A robot's knee, ankle and elbow are pulled by two steel ropes, one for each direction, and this part winds them on the drive's output hub. Measured from the hub's face: a pilot of 8 mm stands 2 mm out; nine M3 screws on a 17 mm circle need their heads seated at 3 mm; the ropes' middles run at 1.95 and 5.05 mm on a 20 mm radius, which sets the joint's ratio; and the limb's cover begins at 8 mm. Each rope is 2 mm thick, may measure 8% over, pulls up to 900 N and ends in a swaged sleeve of 4 x 16 mm. The hub turns up to 222 degrees, and a new rope must go in with this part left in place; 20 are made a year.

Two ropes that pull in turn must not climb over each other, so each has its own groove. At 2.3 mm wide they take a rope of 2.16, and with three 0.8 mm ribs the drum is 2 x 2.3 + 3 x 0.8 = 7 mm thick, 1 mm clear of the cover.

The rope's end is the harder part. A hole through the face would mean taking the drum off for each new rope. Instead the groove sinks round a bend to a chord 16 mm from the axis, and widens there to a seat that is open at the rim. The sleeve drops in from outside, and the pull draws its nose under a 2.5 mm lip.

The drum is turned from 7075, for its thin ribs and lips, and the two seats are milled. A 22.9 mm recess, 4 mm deep, sinks the nine heads and leaves the 3 mm web they need. The centre hole fits the hub's pilot, so the grooves run true.

The model, in CadQuery:

```python
"""Drum. The hub's face, on which it sits, lies at z = 7; z rises toward the limb's cover."""

import math
import cadquery as cq

LEAD_IN = 0.3
SCREW_CLEAR, SCREW_HEAD = 3.4, 5.5
OUT_CIRCLE, OUT_BOLTS = 17, 9  # size 14
WALL = 6
HUB_FACE, HUB_WEB = WALL + 1, 3
HUB_PILOT = 8
ROPE_D, ROPE_GROOVE, ROPE_WAY, ROPE_BEND = 2, 2.3, 2.5, 5.5  # knee and elbow 900 N, ankle 570 N
STOP_D, STOP_L = 4, 16
DRUM_R = 20
RIB = 0.8  # beside and between the two grooves of a wheel
DRUM_T = 2 * ROPE_GROOVE + 3 * RIB
DRUM_MID = HUB_FACE + DRUM_T / 2
DRUM_ANCHOR = 275
STOP_LIP = 2.5

top = HUB_FACE + DRUM_T
rim = DRUM_R + ROPE_D / 2
floor = DRUM_R - ROPE_D / 2
half = ROPE_GROOVE / 2
lower, upper = (DRUM_MID + side * (ROPE_GROOVE + RIB) / 2 for side in (-1, 1))


def rim_anchor():
    """The groove sinks round a bend to a chord, and widens there to a seat that is open to the rim. The stop's nose lies under the seat's lip."""
    offset, far, nose = DRUM_R - STOP_D, 2 * DRUM_R, -0.4 * STOP_L

    # What the rope lies on: the land's radius, the bend's radius, the chord's wall,
    # the angle at which it leaves the land, and the corner that the bend rounds
    land, bend, wall = floor + 0.05, ROPE_BEND - ROPE_D / 2, offset - ROPE_WAY / 2
    leave = math.acos((wall - bend) / (land - bend))
    knee = (wall, (wall * math.cos(leave) - land) / math.sin(leave))
    start = (
        land * math.cos(leave) - 2 * math.sin(leave),
        -land * math.sin(leave) - 2 * math.cos(leave),
    )
    way = (
        cq.Workplane("XY", origin=(0, 0, upper - half))
        .polyline([(wall, 0), knee, start, (far, start[1]), (far, 0)])
        .close()
        .extrude(ROPE_GROOVE)
        .edges("|Z")
        .edges(cq.selectors.NearestToPointSelector((*knee, upper)))
        .fillet(bend)
    )

    inside, outside = (offset + s * (STOP_D / 2 + 0.05) for s in (-1, 1))
    seat_floor = upper - (STOP_D / 2 - 0.05)
    seat = (
        cq.Workplane("XY", origin=(0, 0, seat_floor))
        .polyline(
            [
                (inside, far),
                (inside, nose),
                (outside, nose),
                (outside, nose + STOP_LIP),
                (far, nose + STOP_LIP),
                (far, far),
            ]
        )
        .close()
        .extrude(top - seat_floor)
        .edges("|Z")
        .edges("<Y")
        .fillet(0.85)
    )
    return way.union(seat).rotate((0, 0, 0), (0, 0, 1), DRUM_ANCHOR)


# The wheel for two ropes
drum = (
    cq.Workplane("XZ")
    .polyline(
        [
            (0, HUB_FACE),
            (rim, HUB_FACE),
            (rim, lower - half),
            (floor, lower - half),
            (floor, lower + half),
            (rim, lower + half),
            (rim, upper - half),
            (floor, upper - half),
            (floor, upper + half),
            (rim, upper + half),
            (rim, top),
            (0, top),
        ]
    )
    .close()
    .revolve(360, (0, 0, 0), (0, 1, 0))
)

# The hole for the hub's pilot, and the output screws in one recess
drum = (
    drum.faces(">Z")
    .workplane(origin=(0, 0, 0))
    .cboreHole(HUB_PILOT, OUT_CIRCLE + SCREW_HEAD + 0.4, DRUM_T - HUB_WEB)
    .faces("<Z")
    .edges(cq.selectors.RadiusNthSelector(0))
    .chamfer(LEAD_IN)
    .faces(">Z")
    .workplane(origin=(0, 0, 0))
    .polarArray(OUT_CIRCLE / 2, 180 / OUT_BOLTS, 360, OUT_BOLTS)
    .hole(SCREW_CLEAR)
)

# At mid travel, a drum's x points to its pulley.
anchor = rim_anchor()
result = drum.cut(anchor).cut(anchor.rotate((0, 0, DRUM_MID), (1, 0, DRUM_MID), 180))
```
